A linear actuator that lifts a mower's deck pushes back on its tail bolt with up to 3,000 N, and the bolt's inner end sits in a small upright plate that has to be carried off the frame's side plate. This part does the carrying, one above and one below the actuator's tail, 46 mm apart, at four per machine and 2,400 a year. Measured from the side plate's inner face, the actuator's centreline is at 58 mm and the upright plate occupies 73 to 77 mm, reaching from 18 mm in front of the bolt to 20 mm behind it; the actuator's 48 mm square body starts 28 mm in front of the bolt, while the space behind is free.

The push acts 58 mm off a thin side plate, so it also tries to wrench the bracket round: 3,000 × 58 = 174 N m. The length of the weld on the side plate decides how gently that goes in. I run the root from 18 mm in front of the bolt to 75 mm behind it, 93 mm in all. The couple's forces are then about 174 / 0.093 = 1.9 kN. A root only as long as the upright plate, 38 mm, would make them 4.6 kN.

Towards its free end the shelf tapers to that 38 mm. It reaches 81 mm from the side plate, 4 mm past the upright plate, which leaves a ledge for the fillet weld. The front edge stays 10 mm clear of the actuator's body. It is a flat piece of 4 mm S235, laser-cut without holes or bends, and turned over it serves on either side of the machine.

The part in FreeCAD (millimetres):

```python
"""Actuator shelf. One above and one below the actuator's tail; the origin is in line with its bolt, at the left side plate."""

import FreeCAD as App
import Part
from FreeCAD import Vector

HALF, PLATE = 440, 4
INNER = HALF - PLATE
CRANK_X = 395
BUSH_FLANGE = 2
TIE = 30
TIE_X = CRANK_X - BUSH_FLANGE - TIE / 2
SHELF_Y = (-18, 20)

reach = INNER - TIE_X + TIE / 2 + 2 * PLATE

corners = [(0, SHELF_Y[0]), (0, 75), (-10, 75), (-reach + 16, SHELF_Y[1]), (-reach, SHELF_Y[1]), (-reach, SHELF_Y[0])]
outline = Part.makePolygon([Vector(x, y, 0) for x, y in corners + corners[:1]])
blank = Part.Face(outline).extrude(Vector(0, 0, PLATE))

end_corners = [
    e for e in blank.Edges
    if abs(e.CenterOfMass.x + reach) < 1e-3 and abs(e.CenterOfMass.z - PLATE / 2) < 1e-3
]
result = blank.makeFillet(3, end_corners)
Part.show(result)
```
